- Purpose: passes the push of a motor-driven crank to a rocker that raises a toy car's body.
- Distance between the two pivots: 68 mm.
- Datum: the crank's outer face. The rocker's inner face is parallel to it, 9.6 mm further out.
- Crank end: a steel pin fixed in the crank, with a 3.4 mm journal 4.5 mm long and a head beyond it. The rod turns on this pin.
- Rocker end: a like pin passes through the rocker, which turns on it. Its knurled tip, 2.6 mm thick and 4.1 mm long, must be held by the rod, with the shoulder 9.3 mm from the datum.
- Load: a 50 N hand on the front of the closed car's body pushes about 45 N through each rod. With the car raised, an overload clutch limits the push to 34 N.
- Slow, greased, about 145° of crank each way.
- 120,000 a year.

Crank and rocker lie in different planes, so the rod's push is off-centre: about 9 mm from the middle of one eye to the middle of the rocker. That, more than the 45 N itself, sizes the bar. The moment is some 405 N mm; on a section of 6.4 × 3.4 mm with rounded corners it gives about 40 MPa, roughly two thirds of what acetal bears. Straight buckling would need about 100 N.

Acetal also lets the crank's pin turn in the plain 3.65 mm hole without a bush. That eye is 7.4 mm across and 4 mm thick, which leaves 0.5 mm of play on the journal's length.

At the other end a round boss, 6.4 mm across, stands 5 mm out from the eye and bridges the gap to the rocker, with 0.3 mm to spare. The pin's knurled tip is pressed into its 2.56 mm hole until the shoulder meets the boss. The rod is flat and both holes are parallel, so a simple injection mould makes it.

The model, in CadQuery:

```python
"""Connecting rod.

The crank's eye is at the origin. z = 0 is the rod's inner face, 0.3 mm out from the crank's outer face, and z points out to the rocker.
ROD_Y and ROCKER_Y are the inner faces of rod and rocker, measured from the car's middle plane.
"""

from math import radians, tan
import cadquery as cq

SLIM = 0.6
PLAY = 0.3  # between moving mouldings
PIN_TIGHT = 2.56
PIN_FREE = 3.65
ROD_L = 68
LINK_T = 4
LINK_W = 6.4
BAR_T = 3.4
EYE_D = 7.4
ROD_Y = 41.7
ROCKER_Y = 51


def post(at, z0, z1, d, draft=SLIM):
    """A round post from z0 up to z1, where it measures d."""
    high = z1 - z0
    return cq.Solid.makeCone(d / 2 + high * tan(radians(draft)), d / 2, high, cq.Vector(*at, z0))


top = ROCKER_Y - PLAY - ROD_Y

bar = (
    cq.Workplane("YZ", origin=(0, 0, LINK_T / 2))
    .rect(LINK_W, BAR_T)
    .extrude(ROD_L)
    .edges("|X")
    .fillet(1.5)
)
hubs = cq.Workplane("XY").pushPoints([(0, 0), (ROD_L, 0)]).circle(EYE_D / 2).extrude(LINK_T)

rod = (
    bar.union(hubs)
    .union(cq.Workplane(obj=post((ROD_L, 0), LINK_T, top, 6.4)))
    .copyWorkplane(cq.Workplane("XY", origin=(0, 0, top)))
    .pushPoints([(0, 0)])
    .hole(PIN_FREE)
    .pushPoints([(ROD_L, 0)])
    .hole(PIN_TIGHT)
)

result = rod
```
